This contact takes current from a cell's spring to a wire outside a plastic battery holder. Measure from the holder's middle, its underside, and the inner face of its front wall.

The cell's axis is 7.3 to the side and 8.45 up. The spring has a 5.5 mm inside diameter and 0.5 wire, pushes with up to 5 N, and must stay on the contact when the cell is out.

The holder has a slot against the wall, 10.92 wide between 2.8 and 13.8. It runs from the floor's top at 1.2 up to 10.2, and narrows from 0.41 to 0.32 at the bottom. The rim is at 15. Below, the floor has an opening 5.5 wide and 2 deep, centred at 7.3, and a notch 1 high passes under the 1.4 thick wall. A wire of 0.5 mm strand is twisted on ahead of the wall, within 7 mm.

It carries 0.53 A at most, indoors. 100,000 a year.

The narrowing slot suits 0.4 mm sheet: it just enters at the top, and is pressed down until it wedges by 0.08 at the floor. DC01 is ductile enough for the forming here, and nickel plating keeps the contact clean.

The plate fills the slot from 2.8 to 13.8 and stands to 14.7, just under the rim. A 0.15 barb on each edge bites into the slot's ends, so the plate can't be lifted out with a cell.

A collar of 5.55 outside diameter and 0.9 high is drawn on the cell's axis. It fits tightly in the spring's first coil and can be spread to lock it.

A 3.6 wide tag goes straight down through the floor, then is bent forward under the wall with an inside radius of 0.8. It lies just below the holder's underside. Its 2 mm hole, 4.6 from the wall's inner face, is clear of the wall and takes the twisted wire.

The model, in CadQuery:

```python
"""Minus plate, drawn with x across from the holder's middle, y up from its underside and z from the wall's inner face toward the cell.

Its tag is bent forward under the wall once the plate is in.
"""

import cadquery as cq

TRAY_FLOOR = 1.2
CELL_D, BAY_Y = 14.5, 7.3
PLATE_T, PLATE_CORNER_R, PLATE_FILLET = 0.4, 1, 0.3
PLATE_TOP, PLATE_OUTER, PLATE_INNER = 14.7, 13.8, 2.8
BARB, BARB_L, BARB_Z = 0.15, 0.8, 1.7  # they bite into the ends of the tray's slots
SEAT_BORE, SEAT_H = 5.15, 0.9  # collar inside the spring's first coil
TAG_W, TAG_HOLE, TAG_REACH, TAG_BEND_R = 3.6, 2, 4.6, 0.8
CELL_Z = TRAY_FLOOR + CELL_D / 2


def barbed_foot(left, right, *between):
    """A plate's lower edge, from the barb on its left side round to the barb on its right."""
    def side(x, way):
        return [(x, TRAY_FLOOR), (x, BARB_Z), (x + way * BARB, BARB_Z + BARB_L), (x, BARB_Z + BARB_L)]

    return [*side(left, -1)[::-1], *between, *side(right, 1)]


def minus_plate_outline():
    left, right = BAY_Y - TAG_W / 2, BAY_Y + TAG_W / 2
    tag = [(left, TRAY_FLOOR), (left, TAG_BEND_R), (right, TAG_BEND_R), (right, TRAY_FLOOR)]
    return [*barbed_foot(PLATE_INNER, PLATE_OUTER, *tag), (PLATE_OUTER, PLATE_TOP), (PLATE_INNER, PLATE_TOP)]


plate = (
    cq.Workplane("XY")
    .polyline(minus_plate_outline())
    .close()
    .extrude(PLATE_T)
    .edges("|Z and >Y")
    .fillet(PLATE_CORNER_R)
    .edges("|Z")
    .filter(lambda e: abs(e.Center().y - TRAY_FLOOR) < 0.01)
    .fillet(PLATE_FILLET)
)

# drawn collar for the spring
seat = cq.Workplane("XY", origin=(BAY_Y, CELL_Z, 0))
plate = plate.union(seat.circle((SEAT_BORE + PLATE_T) / 2).extrude(PLATE_T + SEAT_H))
plate = plate.cut(seat.circle(SEAT_BORE / 2).extrude(PLATE_T + SEAT_H))

bend = (
    cq.Workplane("XZ", origin=(BAY_Y, TAG_BEND_R, 0))
    .moveTo(0, PLATE_T / 2)
    .rect(TAG_W, PLATE_T)
    .revolve(90, (0, -TAG_BEND_R, 0), (1, -TAG_BEND_R, 0))
)

run = TAG_REACH - TAG_BEND_R
tag = (
    cq.Workplane("XZ", origin=(BAY_Y, 0, -TAG_BEND_R))
    .moveTo(0, -run / 2)
    .rect(TAG_W, run)
    .extrude(PLATE_T)
    .moveTo(0, -run)
    .circle(TAG_W / 2)
    .extrude(PLATE_T)
    .moveTo(0, -run)
    .circle(TAG_HOLE / 2)
    .cutBlind(PLATE_T)
)

result = plate.union(bend).union(tag)
```
